- Base of a vertical mill-turn machine; 24 a year. Datum: floor z 0, rear face y 0, centreline x 0; mm.
- A portal stands on it at z 722: two feet, x 546 to 930 each side, y 0 to 760, seven M24 screws each.
- Two size 45 roller rails, 1680 long, centred at y 1265: x ±460, seats at z 660, M12 at 52.5 pitch.
- Feed screw: x 275, z 720, shoulder at y 685. Its motor bracket and tail block stand at z 620.
- A work spindle, 300 diameter, hangs down to z 280. Its axis travels from y 770 to 1690.
- Chip conveyor at the front: four M10 at x ±215, z 150 and 250. Flushing line G3/4 at the rear.
- Load: the complete machine, 9 t, and 5 kN of cutting force.
- Wet chips; an ordinary, uneven floor.

The bed must hold two rails and a portal true while a spindle hangs through its middle. Grey iron 300 damps well, and a foam pattern forms the many cells without core boxes. It is poured with its seats down, so the soundest iron lies under the rails.

The pit is 330 wide, 15 clear at each side of the spindle. Its floor starts at z 265 and falls 2.5 degrees to the front outlet. That leaves at least 13 below the spindle and lets chips flush forward.

Outer walls are 25 and ribs 20. The front part has cross ribs every 307, and its cells open below to let the sand out. A ribbed block 760 deep stands under the portal's feet. The flanks slope from the rails into gutters.

Eight feet with M30 threads level it on the floor, at about 9000 x 9.81 / 8 = 11 kN each.

The model, in FreeCAD:

```python
"""Bed."""

import math
import FreeCAD as App
import Part
from FreeCAD import Vector

WALL, RIB, CORNER = 25, 20, 15  # outer walls, inner ribs, radius in cored corners
SEAT_HALF = 30
SHOULDER_CLEAR = 1.5
WEDGE = (150, 18, 10)
WEDGE_TAPER = 10
WEDGE_PITCH = 320
WEDGE_SCREWS, GROOVE_DEEP, GROOVE_RELIEF, GROOVE_WALL = [(x, -8.5) for x in (-45, 45)], 7, 1, 10
REAMER_UNDER = 0.01
DOWEL_HOLE = {10: 24, 16: 32}
PITCH = {6: 1, 8: 1.25, 10: 1.5, 12: 1.75, 16: 2, 20: 2.5, 24: 3, 30: 3.5}  # ISO 261 coarse


class G45:
    """A flanged roller guide to DIN 645."""
    width = 45
    pitch = 52.5
    screw = 12
    gap = 8


class F50:
    """A ball screw with its DIN 69051 nut, and what is sized by it."""
    nut = (75, 79, 110, 16, 85)  # body diameter, body length, flange diameter, flange thickness, over the flats
    tail = (160, 100, 116)  # width, axis to foot, screws across
    tail_screw = (16, 45)  # thread, iron under the head


SEAT_FACE = 4
COVER_FACE = 16
BUFFER_L = 30
REACH = COVER_FACE + BUFFER_L
TAIL_T = 90
TAIL_SCREWS = (24, 66)
TAIL_STOP = 6  # height of the ledge behind a tail block, which takes the buffer's force
BRACKET = 200
BRACKET_SCREWS = [(x, z) for x in (-58, 58) for z in (-138, -64)]
BRACKET_DOWELS = [(x, -101) for x in (-58, 58)]
HALF, PORTAL_HALF = 930, 546
FOOT_Z, BED_Z, FLOOR_Z, JOINT_Z = 55, 90, 615, 722
BLOCK_L, HUMP_END, BASE_END, BED_L = 760, 2300, 2500, 2630
SKIRT_Z, GUTTER_Z, RIM_Z, RIM, BASE_HALF = 290, 380, 400, 33, 700
HUMP_FOOT, HUMP_TOP, HUMP_Z, HUMP_EDGE = 762, 635, 650, 420
PIT_HALF, PIT_Y, PIT_Z, PIT_FALL, PIT_R = 165, 600, 265, 2.5, 40
FLUSH_PORT = (0, PIT_Y - WALL, 470)
OUTLET_HOLES = [(x, z) for x in (-215, 215) for z in (150, 250)]
REAR_STEP, REAR_RIM = 8, (590, 660, 570)  # the raised rim of the rear face
REAR_WINDOWS = [
    [(620, 405), (858, 405), (858, 535), (620, 535)],
    [(620, 155), (858, 155), (858, 273), (620, 273)],
    [(390, 405), (492, 405), (492, 535), (413, 535)],
    [(275, 112), (427, 112), (427, 330), (320, 330)],
]
LONG_WINDOWS = [(256, 405, 282, 535), (198, 163, 220, 277)]  # half width and height, below and above
REAR_PAD, PAD_HOLES = ((497, 618), (268, 430)), [(x, z) for x in (525, 597) for z in (297, 350, 403)]
BLOCK_BAYS = [(REAR_STEP + WALL, 275), (295, 465), (485, 735)]
BLOCK_CELLS = [
    [(571, 350), (905, 350), (905, 667), (571, 667)],
    [(365, 585), (310, 375), (551, 375), (551, 585)],
    [(305, 355), (242, 112), (551, 112), (551, 355)],
    [(-345, 585), (-283, 350), (283, 350), (345, 585)],
    [(-278, 330), (-222, 115), (222, 115), (278, 330)],
]
RIB_HOLES, SAND_WINDOWS = [(740, 500), (440, 480), (420, 240), (0, 470), (0, 220)], (0, 440, 680)
SIDE_HOLES, SIDE_HOLE_D, SLEEVE_L, SIDE_POCKET = [(y, z) for y in (200, 562) for z in (207, 463)], 126, 70, (100, 315)
HUMP_BAYS, HUMP_CELLS = 5, [
    [(190, 115), (450, 115), (450, 585), (190, 585)],
    [(470, 115), (675, 115), (675, 380), (728, 395), (620, 620), (470, 620)],
]
FOOT_HALF, FOOT_TOP, FOOT_PLATES = 825, 100, [(1340, 1760), (2030, BASE_END)]
REAR_FOOT, SIDE_FOOT = ((250, 465), 140), (800, (280, 505))
FEET = [(s * x, y) for x, y in ((355, 75), (870, 380), (775, 1460), (775, 2130)) for s in (-1, 1)]
EYE_AT, EYE_D, EYE_Z = (680, 1990), 130, 630  # bosses for lifting eyes
SKIN_HALF = 1280
POCKET_R = 10
REAR_POCKETS, SIDE_POCKETS = [(578, 730), (750, 902)], [(95, 255), (275, 435), (455, 615)]
BOLT_INSET = 36
BRIDGE_BOLTS = [(s * x, y) for s in (-1, 1) for x, y in (
    *[(sum(p) / 2, y) for p in REAR_POCKETS for y in (BOLT_INSET, BLOCK_L - BOLT_INSET)],
    *[(HALF - BOLT_INSET, sum(p) / 2) for p in SIDE_POCKETS])]
BRIDGE_DOWELS = [(s * 740, BLOCK_L - BOLT_INSET) for s in (-1, 1)]
X_TRAVEL, Y_TRAVEL, OVERTRAVEL = 1230, 900, 10  # working strokes, and the room from each end to its buffer
Y_STROKE = Y_TRAVEL + 2 * OVERTRAVEL
Y_RAIL_L = 1680
Y_RAIL_X, Y_RAIL_AT, Y_SEAT, Y_SCREW = 460, 1265, 660, (275, 685, 720)
SADDLE_HALF = 445
TOOL_Y = 1150
Y_LOCK = 590
LOCK_PITCH = 50
COVER_X = (-500, -300, 300, 500)
COVER_Y = 380
COVER_Z = 560
WAYS = {"+Y": Vector(0, 1, 0), "-Y": Vector(0, -1, 0), "+Z": Vector(0, 0, 1), "-Z": Vector(0, 0, -1)}


def about(middle, half):
    return middle - half, middle + half


def window(u, v):
    return [(u[0], v[0]), (u[1], v[0]), (u[1], v[1]), (u[0], v[1])]


def outline(points, r=0):
    """The face between the points, with its corners rounded."""
    if not r:
        return Part.Face(Part.makePolygon(points + points[:1]))
    arcs = []
    for a, p, b in zip(points[-1:] + points[:-1], points, points[1:] + points[:1]):
        u, v = (a - p).normalize(), (b - p).normalize()
        half = u.getAngle(v) / 2
        inward = (u + v).normalize()
        t = r / math.tan(half)
        arcs.append((p + u * t, p + inward * (r / math.sin(half) - r), p + v * t))
    edges = []
    for arc, following in zip(arcs, arcs[1:] + arcs[:1]):
        edges += [Part.Arc(*arc).toShape(), Part.LineSegment(arc[2], following[0]).toShape()]
    return Part.Face(Part.Wire(edges))


def along_x(points, x, r=0):
    """A prism from its (y, z) section."""
    return outline([Vector(x[0], y, z) for y, z in points], r).extrude(Vector(x[1] - x[0], 0, 0))


def along_y(points, y, r=0):
    """A prism from its (x, z) section."""
    return outline([Vector(x, y[0], z) for x, z in points], r).extrude(Vector(0, y[1] - y[0], 0))


def along_z(points, z, r=0):
    """A prism from its (x, y) section."""
    return outline([Vector(x, y, z[0]) for x, y in points], r).extrude(Vector(0, 0, z[1] - z[0]))


def block(x, y, z):
    return Part.makeBox(x[1] - x[0], y[1] - y[0], z[1] - z[0], Vector(x[0], y[0], z[0]))


def drilled(places, along, d, depth):
    return [Part.makeCylinder(d / 2, depth, Vector(*p), WAYS[along]) for p in places]


def tapped(places, along, m, deep):
    ends = [Vector(*p) + WAYS[along] * deep for p in places]
    return drilled(places, along, m, deep) + drilled(ends, along, round(m - PITCH[m], 1), 3 * PITCH[m])


def dowelled(places, along, d):
    """Dowel holes, drilled and reamed at once through the upper piece and into the lower when the joint has been aligned."""
    return drilled(places, along, d - REAMER_UNDER, DOWEL_HOLE[d])


X_SHOULDER = -X_TRAVEL / 2 - SADDLE_HALF - REACH
Y_TAIL = REACH + Y_STROKE + F50.nut[1] + F50.nut[3] + BUFFER_L


def rail_holes(g, length):
    count = round(length / g.pitch)
    return [((k - (count - 1) / 2) * g.pitch, 0) for k in range(count)]


def wedge_places(g, length):
    count = round(length / WEDGE_PITCH)
    return [((k - (count - 1) / 2) * length / count, -g.width / 2) for k in range(count)]


def wedge_holes(g, length):
    return [(x + u, y + v) for x, y in wedge_places(g, length) for u, v in WEDGE_SCREWS]


def wedge_back(z):
    """The wedge's width at a height over the rail's seat."""
    return WEDGE[1] - (WEDGE[2] / 2 - z) * math.tan(math.radians(WEDGE_TAPER))


def on_rails(points, z):
    """The points, given along and across the rails, on both of them."""
    return [(s * (Y_RAIL_X - v), Y_RAIL_AT + s * u, z) for s in (-1, 1) for u, v in points]


def rail_taps(g, length, deep):
    return [
        *tapped(on_rails(rail_holes(g, length), Y_SEAT), "-Z", g.screw, deep),
        *tapped(on_rails(wedge_holes(g, length), Y_SEAT - GROOVE_DEEP), "-Z", 6, 12),
    ]


def rail_seats(g, length, rise):
    """Raised pads with a shoulder and a groove for the wedges, both of which stay under the blocks."""
    side, top = -g.width / 2, g.gap - SHOULDER_CLEAR
    edge = side - WEDGE[1] - GROOVE_WALL
    # the wedges' groove runs a little way under the rail, so that they press on the rail alone
    section = [
        (edge, -rise), (edge, top),
        (side - wedge_back(top), top), (side - wedge_back(-GROOVE_DEEP), -GROOVE_DEEP),
        (side + GROOVE_RELIEF, -GROOVE_DEEP), (side + GROOVE_RELIEF, 0),
        (-side, 0), (-side, top), (SEAT_HALF, top), (SEAT_HALF, -rise),
    ]
    return [along_y([(s * (Y_RAIL_X - v), Y_SEAT + z) for v, z in section], about(Y_RAIL_AT, length / 2)) for s in (-1, 1)]


def drive_pads(rise):
    """Pads for the motor bracket and the tail block, and the ledge behind the latter."""
    x, y, z = Y_SCREW
    top, tail = z - BRACKET / 2, y + Y_TAIL
    wide = about(x, F50.tail[0] / 2)
    return [
        block(about(x, BRACKET / 2), (y - SKIN_HALF - X_SHOULDER, y + SEAT_FACE), (top - rise, top)),
        block(wide, (tail - RIB, tail + TAIL_T), (top - rise, top)),
        block(wide, (tail + TAIL_T, tail + TAIL_T + RIB), (top - rise, top + TAIL_STOP)),
    ]


def drive_holes():
    x, y, z = Y_SCREW
    foot = z - BRACKET / 2
    return [
        *tapped([(x - u, y + v, foot) for u, v in BRACKET_SCREWS], "-Z", 16, 28),
        *dowelled([(x - u, y + v, foot) for u, v in BRACKET_DOWELS], "-Z", 10),
        *tapped([(x + i * F50.tail[2] / 2, y + Y_TAIL + v, z - F50.tail[1]) for i in (-1, 1) for v in TAIL_SCREWS], "-Z", F50.tail_screw[0], 28),
    ]


BED_HOLES = [
    *rail_taps(G45, Y_RAIL_L, 28),
    *drive_holes(),
    *tapped([(*p, JOINT_Z) for p in BRIDGE_BOLTS], "-Z", 24, 42),
    *dowelled([(*p, JOINT_Z) for p in BRIDGE_DOWELS], "-Z", 16),
    *tapped([(s * EYE_AT[0], EYE_AT[1], EYE_Z) for s in (-1, 1)], "-Z", 30, 50),
    *tapped([(s * x, 0, z) for s in (-1, 1) for x, z in PAD_HOLES], "+Y", 16, 24),
    *tapped([(*p, FOOT_Z) for p in FEET], "+Z", 30, FOOT_TOP - FOOT_Z + 7),
    *tapped([(s * Y_LOCK, y, HUMP_Z) for s in (-1, 1) for y in about(TOOL_Y, LOCK_PITCH)], "-Z", 12, 20),
    *tapped([(x, COVER_Y, FLOOR_Z) for x in COVER_X], "-Z", 8, 14),
    *tapped([(x, HUMP_END, COVER_Z) for x in COVER_X], "-Y", 8, 14),
    *tapped([(x, BASE_END, z) for x, z in OUTLET_HOLES], "-Y", 10, 16),
    # G3/4 for the flushing line, which comes in through the rear window and the ribs' holes
    *drilled([FLUSH_PORT], "+Y", 26.44, WALL + 4),
    *drilled([(FLUSH_PORT[0], FLUSH_PORT[1] + WALL + 4, FLUSH_PORT[2])], "+Y", 24.5, 6),
]


def pit_floor(y):
    return PIT_Z - (y - PIT_Y) * math.tan(math.radians(PIT_FALL))


def pit():
    room = along_x([(PIT_Y, PIT_Z), (BASE_END, pit_floor(BASE_END)), (BASE_END, SKIRT_Z), (BASE_END - WALL, SKIRT_Z),
                    (BASE_END - WALL, HUMP_Z), (PIT_Y, HUMP_Z)], about(0, PIT_HALF))
    # only the sloping edges of the floor are longer than the pit
    return room.makeFillet(PIT_R, [e for e in room.Edges if e.Length > BASE_END - PIT_Y])


def bed_casting():
    bay = (HUMP_END - WALL - BLOCK_L + RIB) / HUMP_BAYS
    bays = [BLOCK_L + k * bay for k in range(HUMP_BAYS)]

    # rear block
    bed = along_y([(0, BED_Z), (HALF, BED_Z), (HALF, JOINT_Z), (PORTAL_HALF, JOINT_Z), (PORTAL_HALF, FLOOR_Z), (0, FLOOR_Z)], (0, BLOCK_L))
    bed = bed.cut(along_y([(0, BED_Z), (HALF, BED_Z), (HALF, REAR_RIM[1]), REAR_RIM[:2], REAR_RIM[::2], (0, REAR_RIM[2])], (0, REAR_STEP)))

    # hump and gutter
    pieces = [along_y([
        (0, BED_Z), (BASE_HALF, BED_Z), (BASE_HALF, GUTTER_Z - WALL), (HALF - WALL, GUTTER_Z - WALL), (HALF - WALL, SKIRT_Z), (HALF, SKIRT_Z),
        (HALF, RIM_Z), (HALF - RIM, RIM_Z), (HALF - RIM, GUTTER_Z), (HUMP_FOOT, GUTTER_Z), (HUMP_TOP, HUMP_Z), (HUMP_EDGE, HUMP_Z),
        (HUMP_EDGE - RIB, FLOOR_Z), (0, FLOOR_Z)], (BLOCK_L, HUMP_END))]
    pieces += [
        block((0, HALF), (HUMP_END - WALL, BED_L), (SKIRT_Z, GUTTER_Z)),  # front trough
        block((0, HALF), (HUMP_END, BED_L), (GUTTER_Z, RIM_Z)),
        block((0, BASE_HALF), (HUMP_END, BASE_END), (BED_Z, SKIRT_Z)),
    ]
    for y in FOOT_PLATES:  # outriggers
        pieces.append(block((BASE_HALF, FOOT_HALF), y, (FOOT_Z, FOOT_TOP)))
        for rib in (y[0], y[1] - WALL):
            pieces.append(block((BASE_HALF, FOOT_HALF), (rib, rib + WALL), (FOOT_TOP, GUTTER_Z - WALL)))
    pieces += [
        block(REAR_FOOT[0], (REAR_STEP, REAR_FOOT[1]), (FOOT_Z, BED_Z)),
        block((SIDE_FOOT[0], HALF), SIDE_FOOT[1], (FOOT_Z, BED_Z)),
        Part.makeCylinder(EYE_D / 2, EYE_Z - GUTTER_Z, Vector(*EYE_AT, GUTTER_Z)),
    ]
    bed = bed.fuse(pieces).removeSplitter()

    # cells of the rear block
    side_cell = window((PORTAL_HALF + WALL, HALF - WALL), (BED_Z + WALL, SIDE_POCKET[1]))
    bed = bed.cut([along_y(cell, y, CORNER) for y in BLOCK_BAYS for cell in [*BLOCK_CELLS, side_cell]])
    # the inner bays open below, through both levels
    bed = bed.cut([along_z(window(about(x, 70), (y + CORNER, y + 140)), (BED_Z, GUTTER_Z), 2 * CORNER)
                   for y, _ in BLOCK_BAYS[1:] for x in SAND_WINDOWS])
    # wall round the pit's rear end
    bed = bed.fuse(block((0, PIT_HALF + WALL), (PIT_Y - WALL, BLOCK_L), (PIT_Z - WALL - 5, FLOOR_Z))).removeSplitter()
    windows = REAR_WINDOWS + [[(-x0, z0), (x0, z0), (x1, z1), (-x1, z1)] for x0, z0, x1, z1 in LONG_WINDOWS]
    bed = bed.cut([along_y(points, (0, BLOCK_BAYS[0][0]), CORNER) for points in windows])
    # pad on the rear face, and sleeves for lifting bars
    sleeves = [Part.makeCylinder(SIDE_HOLE_D / 2 + RIB, SLEEVE_L, Vector(HALF - SLEEVE_L, y, z), Vector(1, 0, 0)) for y, z in SIDE_HOLES]
    bed = bed.fuse([block(REAR_PAD[0], (0, BLOCK_BAYS[0][0] + CORNER), REAR_PAD[1]), *sleeves]).removeSplitter()
    bed = bed.cut([Part.makeCylinder(SIDE_HOLE_D / 2, SLEEVE_L, Vector(HALF - SLEEVE_L, y, z), Vector(1, 0, 0)) for y, z in SIDE_HOLES])
    bed = bed.cut(along_x(window(BLOCK_BAYS[1], SIDE_POCKET), (SIDE_FOOT[0], HALF), POCKET_R))
    # seat of the rear foot's nut
    bed = bed.cut(along_y(window(about(abs(FEET[0][0]), 45), (FOOT_TOP, FOOT_TOP + 40)), (0, REAR_FOOT[1] - WALL), POCKET_R))

    # cells of the hump, open below
    bed = bed.cut([along_y(cell, (y, y + bay - RIB), CORNER) for y in bays for cell in HUMP_CELLS])
    cells = []
    for y in bays:
        ends = (y, y + bay - RIB)
        cells.append(along_x([*[(v, BED_Z + WALL) for v in ends], *[(v, pit_floor(v) - WALL) for v in ends[::-1]]], (0, PIT_HALF), CORNER))
    bed = bed.cut(cells)
    bed = bed.cut([along_z(window(about(x, 70), about(y + (bay - RIB) / 2, 100)), (BED_Z, BED_Z + WALL), 2 * CORNER)
                   for y in bays for x in (0, 312, 577)])
    bed = bed.cut(along_z(window((PIT_HALF + WALL, BASE_HALF - WALL), (HUMP_END, BASE_END - WALL)), (BED_Z, SKIRT_Z), CORNER))
    bed = bed.cut(block((0, PIT_HALF), (HUMP_END, BASE_END - WALL), (BED_Z, pit_floor(BASE_END) - WALL)))
    bed = bed.cut(along_z(window(about(0, HALF - RIM), (HUMP_END, BED_L - WALL)), (SKIRT_Z + WALL, RIM_Z), CORNER))

    bed = bed.fuse(bed.mirror(Vector(0, 0, 0), Vector(1, 0, 0))).removeSplitter()
    # holes through the ribs of the rear block, some of them on the middle plane
    y0, y1 = BLOCK_BAYS[0][1], BLOCK_BAYS[2][0]
    rib_holes = sorted({(s * x, z) for s in (-1, 1) for x, z in RIB_HOLES})
    bed = bed.cut(drilled([(x, y0, z) for x, z in rib_holes], "+Y", 90, y1 - y0))
    bed = bed.cut(pit())
    return bed.fuse(rail_seats(G45, Y_RAIL_L, Y_SEAT - FLOOR_Z) + drive_pads(15)).removeSplitter()


result = bed_casting().cut(BED_HOLES)
Part.show(result)
```
